Liquid R134a leaves the condenser of a small cooling circuit and must enter the top of a filter drier beside it. Design the short pipe between them.

Both ends are upright copper sockets that open upwards, for 6 mm tube, 8 mm deep. Their mouths are level and 24 mm apart, centre to centre. The condenser's front face is 13 mm behind the plane through both sockets, so the pipe should stay in that plane.

Pressure is about 13 bar at 50 °C. The drier weighs 45 g and has no bracket: this pipe and a 2 mm tube below are all that hold it. The joints are made in the machine and must stay gas-tight. Neither neighbour moves in use. The order is 1,500 pieces a year.

Two level sockets facing up call for a plain U. I bend it from 6 × 0.8 mm copper tube, which brazes readily to its neighbours. The 24 mm spacing gives a bend radius of 12 mm, two tube diameters, which is tight but can still be bent over a mandrel.

The free choice is the length of the legs. Each is 18 mm: 8 mm goes into the socket and 10 mm stays visible as straight tube. The joint therefore sits on round tube, clear of the bend, and the flame can get round it. The pipe rises 25 mm above the sockets.

At 13 bar the wall carries 1.3 × 6 / (2 × 0.8) = 4.9 MPa. The drier adds 0.045 × 9.81 = 0.44 N, which a short tube of this section holds without a bracket. Since neither end moves, the pipe needs no loop to make it flexible.

CAD program (CadQuery, mm):

```python
"""Liquid line, in the machine's coordinates: the origin is on the bench under the cabinet's front left corner, y runs to the rear and z up.

The pipe starts on the floor of the drier's socket; the condenser's socket is 24 mm away along +x. The capillary is the 2 mm tube below the drier.
"""

import cadquery as cq

HOT_GAS_TUBE = (6, 0.8)
SOCKET = 8  # depth of each brazed joint
CAPILLARY_END = (577.951, 267.058, 77)
DRIER_LENGTH = 80  # it stands on the capillary's end, so that liquid covers its outlet
LEG = 18
BEND_R = 12

x, y, z = CAPILLARY_END
start = (x, y, z + DRIER_LENGTH - 2 * SOCKET)
d, wall = HOT_GAS_TUBE

line = (
    cq.Workplane("XZ", origin=start)
    .moveTo(0, 0)
    .lineTo(0, LEG)
    .threePointArc((BEND_R, LEG + BEND_R), (2 * BEND_R, LEG))
    .lineTo(2 * BEND_R, 0)
)

result = (
    cq.Workplane("XY", origin=start)
    .circle(d / 2)
    .circle(d / 2 - wall)
    .sweep(line)
)
```
